- The upright of a floor post that holds an operator's button box with an emergency stop.
- Datum: the top of a steel foot plate, which it is welded to.
- At the top it carries a flat steel plate, sloped 30° toward the operator, its centre 782 mm above the foot plate.
- A 9 mm cable comes along the floor from behind, runs up inside and leaves through the sloped plate. Where it enters it needs a grommet made for a 14 mm hole in a 3 mm wall.
- Load: a 200 N push at the top when somebody hits the button.
- Workshop floor, with spatter and boots.
- 30 a year.

The cable has to run inside, so this is a hollow section: 35 mm square mild steel tube with a 3 mm wall, which suits the grommet. Square tube also gives the grommet a flat face to sit in.

One saw cut at 30° makes the seat for the sloped plate. The cut passes 782 mm up on the centreline, so the rear wall ends at about 792 mm and the front at 772. The lower end is cut square for the foot.

The cable hole is 14 mm, in the rear face and 50 mm up, so the weld at the foot stays whole. It is also the weakest section: 200 N × 732 mm = 146 N m there, over about 2,500 mm³, gives 59 MPa. The same push at the foot gives about 45 MPa. Mild steel carries both easily.

CAD program (CadQuery, mm):

```python
"""Post tube."""

import math
import cadquery as cq

GROMMET_HOLE = 14
POST_TUBE, POST_WALL, POST_R, POST_H, POST_SLOPE = 35, 3, 5, 782, 30
POST_ENTRY_Z = 50

bore = (
    cq.Workplane("XY")
    .rect(POST_TUBE - 2 * POST_WALL, POST_TUBE - 2 * POST_WALL)
    .extrude(POST_H + POST_TUBE)
    .edges("|Z")
    .fillet(POST_R - POST_WALL)
)

rise = POST_TUBE * math.tan(math.radians(POST_SLOPE))
slope = (
    cq.Workplane("XZ")
    .polyline([
        (-POST_TUBE, POST_H + rise),
        (POST_TUBE, POST_H - rise),
        (POST_TUBE, POST_H + 2 * POST_TUBE),
        (-POST_TUBE, POST_H + 2 * POST_TUBE),
    ])
    .close()
    .extrude(POST_TUBE, both=True)
)

entry = (
    cq.Workplane("YZ", origin=(-POST_TUBE / 2, 0, POST_ENTRY_Z))
    .circle(GROMMET_HOLE / 2)
    .extrude(POST_WALL)
)

result = (
    cq.Workplane("XY")
    .rect(POST_TUBE, POST_TUBE)
    .extrude(POST_H + POST_TUBE)
    .edges("|Z")
    .fillet(POST_R)
    .cut(bore)
    .cut(slope)
    .cut(entry)
)
```
